Design the body of a fanless 1.5 kW servo motor. It holds the stator, joins both end housings and sheds about 205 W of winding heat into 40 °C air. We need 1,500 a year.

x runs from the rear joint along the axis; angles are anticlockwise from the right, seen from the shaft end.
- End spigots: 160.96 diameter, 7 long, at x = 0 and 158.
- Steel stator: 160.25 diameter, x = 52 to 122, entered from the front. Hold 20 N m at 100 °C. A 3 x 10 pin, head 5.2 x 1.8, meets its notch on top at x = 121.5.
- Four M8 screws pass at radius 91.5, at 60, 150, 240 and 330°.
- Top, 90 above the axis: terminal box 57 x 53 centred at x = 30, M4 holes at x = 26.5, 12.5 either side; earth M4 at x = 49, 15 aside; grommet for a 12 hole in a 3 panel at x = 22; rating plate 74 x 54 at x = 101.
- M12 heads, 18 across, sit on a 200 circle at the four 45° corners.
- Stay within a 180 square.

Heat and a constant section point to an extrusion in 6063-T6, sawn and bored. The body is round, 174 mm, so M12 heads clear it by 4 mm. Pads at top and bottom reach 180 mm.

Fifteen fins a side, 2 mm at the tip, run out to the square: 4 mm high in the middle, about 22 mm at the edges. Two gaps on each side are filled to carry a bolt hole. The other two bolts run through hollows in the top and bottom pads.

The stator seat is bored to 160.00, a 0.25 mm shrink fit. Aluminium loses 0.0018 mm/K against steel, so about 0.11 mm remains at 100 °C, far more than 20 N m needs. A 157 mm bore behind x = 52 forms the stop, and 161 mm bores take the spigots.

A strip 59 mm wide along the top gives plate and terminal box a flat seat. The pin's head is sunk 2.2 mm, so the plate lies over it.

CAD program (build123d, mm):

```python
"""Frame. z runs along the axis from the rear joint, as the brief's x does; y points up, and x to the right seen from the shaft end."""

import functools
import math
from build123d import *

SIDE = 180
BOLT_R = 91.5
BOLT_ANGLES = (60, 150, 240, 330)
SPIGOT_SEAT_D = 161
SPIGOT_L = 7
FRAME_L, FRAME_R, PAD_HALF = 158, 87, 54.5
STRIP_HALF, STRIP_H = 29.5, 0.6
FINS = (0, 6.5, 13.5, 21, 29, 37, 45.3, 53.5)
FIN_TIP, FIN_TAPER, FIN_ROOT_R, FIN_FILLET = 2, 1.5, 86, 1
BOSS_SUNK = 1.6  # the two filled gaps over a bolt
RIB_DEPTH, WALL_RIBS, ROUND_RIBS, BOSS_RIBS = 0.35, (14, 1.45), (9, 1.7), (3, 1.7)  # number, pitch
VOID_FROM, VOID_WALL, BOLT_WAY_D = 28, 3.5, 10
FRAME_RAW_D, FRAME_REAR_D, RELIEF_W = 155, 157, 2
LEAD_X, LEAD_HOLE, LEAD_POCKET, LEAD_PANEL = 22, 12, 18, 3
EARTH_AT = (49, 15)  # masked from the paint
POWER_X = 26.5
LUG_Y = 12.5
SHEET_T, SHEETS, STACK_X = 0.5, 140, 52
STACK_L = SHEET_T * SHEETS
STATOR_D = 160
STATOR_PIN = (3, 10)
STATOR_PIN_SUNK = 2.2
STATOR_PIN_SEAT_D = 5.5
STATOR_PIN_AT = (STACK_X + STACK_L - SHEET_T, 0)
HANG = (Align.CENTER, Align.CENTER, Align.MAX)


def polar(r, angle):
    return r * math.cos(math.radians(angle)), r * math.sin(math.radians(angle))


def tan(angle):
    return math.tan(math.radians(angle))


def half_section(points):
    """A face through (r, z) points, to be revolved about z."""
    return Face(Wire.make_polygon([(r, 0, z) for r, z in points]))


def top_plane(height):
    """The top of a piece that lies on the axis; its x and y are the product's."""
    return Plane(origin=(0, height, 0), x_dir=(0, 0, 1), z_dir=(0, 1, 0))


def ribs(count, pitch, place):
    """What a row of fine, rounded ribs takes off a face; place(along, up) gives a point over that face."""
    start, step, level = -count * pitch / 2 + pitch / 4, pitch / 2, -RIB_DEPTH / 2 - 0.05
    wave = [Edge.make_three_point_arc(place(start + k * step, level), place(start + (k + 0.5) * step, level - (-1) ** k * RIB_DEPTH / 2), place(start + (k + 1) * step, level)) for k in range(2 * count - 1)]
    back = [place(-start, level), place(-start + 0.5, 0.2), place(0, 0.6), place(start - 0.5, 0.2), place(start, level)]
    face = Face(Wire([*wave, *(Edge.make_line(p, q) for p, q in zip(back, back[1:]))]))
    return face if face.normal_at().Z > 0 else -face


@functools.cache
def frame_section():
    half = SIDE / 2
    reach = half - FIN_TIP / 2
    with BuildSketch(mode=Mode.PRIVATE) as section:
        Circle(FRAME_R)
        Rectangle(SIDE, 2 * FINS[-1], mode=Mode.SUBTRACT)
        Circle(FIN_ROOT_R)
        Rectangle(2 * PAD_HALF, SIDE - 2 * STRIP_H)
        Rectangle(2 * STRIP_HALF, SIDE)
        root = FIN_TIP / 2 + reach / 3 * tan(FIN_TAPER)
        for side in (1, -1):
            for y in sorted({way * f for f in FINS for way in (1, -1)}):
                Polygon((side * reach * 2 / 3, y - side * root), (side * reach, y - side * FIN_TIP / 2), (side * reach, y + side * FIN_TIP / 2), (side * reach * 2 / 3, y + side * root), align=None)
                with Locations((side * reach, y)):
                    Circle(FIN_TIP / 2)
        with PolarLocations(0, 2):
            with Locations((half - BOSS_SUNK, -FINS[-1])):
                Rectangle(half / 3, FINS[-1] - FINS[-3], align=(Align.MAX, Align.MIN))
        fillet([v for v in section.vertices() if abs(math.hypot(v.X, v.Y) - FIN_ROOT_R) < 0.01 and abs(v.Y) < FINS[-1] and abs(v.Y) > 0.1], FIN_FILLET)
        fillet([v for v in section.vertices() if abs(abs(v.X) - PAD_HALF) < 0.01 and abs(v.Y) > half - 1], 0.8)
        wall_middle = (math.sqrt(FRAME_R**2 - PAD_HALF**2) + half - 2 * STRIP_H) / 2
        for a in (1, -1):
            for b in (1, -1):
                add(ribs(*WALL_RIBS, lambda along, up: (a * (PAD_HALF + up), b * (wall_middle + along))), mode=Mode.SUBTRACT)
                add(ribs(*ROUND_RIBS, lambda along, up: polar(FRAME_R + up, math.degrees(math.atan2(b, a) + (along + a * b * 0.5) / FRAME_R))), mode=Mode.SUBTRACT)
            for middle in (sum(FINS[-3:-1]) / 2, sum(FINS[-2:]) / 2):
                add(ribs(*BOSS_RIBS, lambda along, up: (a * (half - BOSS_SUNK + up), -a * (middle + along))), mode=Mode.SUBTRACT)
        with BuildSketch(mode=Mode.PRIVATE) as voids:  # the upper and lower bolts run through two of these
            Rectangle(2 * (PAD_HALF - VOID_WALL), SIDE - 2 * (STRIP_H + VOID_WALL))
            Rectangle(2 * VOID_FROM, SIDE, mode=Mode.SUBTRACT)
            Circle(FIN_ROOT_R - 0.5, mode=Mode.SUBTRACT)
            fillet(voids.vertices(), 1.5)
        add(voids.sketch, mode=Mode.SUBTRACT)
        with Locations(*[polar(BOLT_R, a) for a in BOLT_ANGLES[1::2]]):
            Circle(BOLT_WAY_D / 2, mode=Mode.SUBTRACT)
        Circle(FRAME_RAW_D / 2, mode=Mode.SUBTRACT)
    return section.sketch.face()


SEAT_R = SPIGOT_SEAT_D / 2
FRAME_BORE = [(SEAT_R + 0.6, 0), (SEAT_R, 1.2), (SEAT_R, SPIGOT_L + 1), (FRAME_REAR_D / 2, SPIGOT_L + 3), (FRAME_REAR_D / 2, STACK_X), (SEAT_R, STACK_X), (SEAT_R, STACK_X + RELIEF_W),
              (STATOR_D / 2, STACK_X + RELIEF_W), (STATOR_D / 2, STACK_X + STACK_L + 1), (SEAT_R, STACK_X + STACK_L + 3), (SEAT_R, FRAME_L - 1.2), (SEAT_R + 0.6, FRAME_L)]
LEAD_FLOOR = FRAME_REAR_D / 2 + LEAD_PANEL - 0.2
FRAME_TAPS = [(POWER_X, LUG_Y), (POWER_X, -LUG_Y), EARTH_AT]

with BuildPart() as frame:
    extrude(frame_section(), amount=FRAME_L, dir=(0, 0, 1))
    revolve(half_section([(0, 0), *FRAME_BORE, (0, FRAME_L)]), Axis.Z, mode=Mode.SUBTRACT)
    with Locations(top_plane(SIDE / 2)):
        with Locations((LEAD_X, 0)):
            Cylinder(LEAD_POCKET / 2, SIDE / 2 - LEAD_FLOOR, align=HANG, mode=Mode.SUBTRACT)
            Cylinder(LEAD_HOLE / 2, SIDE / 4, align=HANG, mode=Mode.SUBTRACT)
        with Locations(*FRAME_TAPS):
            Cylinder(2, SIDE / 4, align=HANG, mode=Mode.SUBTRACT)  # M4
        with Locations(STATOR_PIN_AT):
            CounterBoreHole(STATOR_PIN[0] / 2, STATOR_PIN_SEAT_D / 2, STATOR_PIN_SUNK, SIDE / 4)

result = frame.part
```
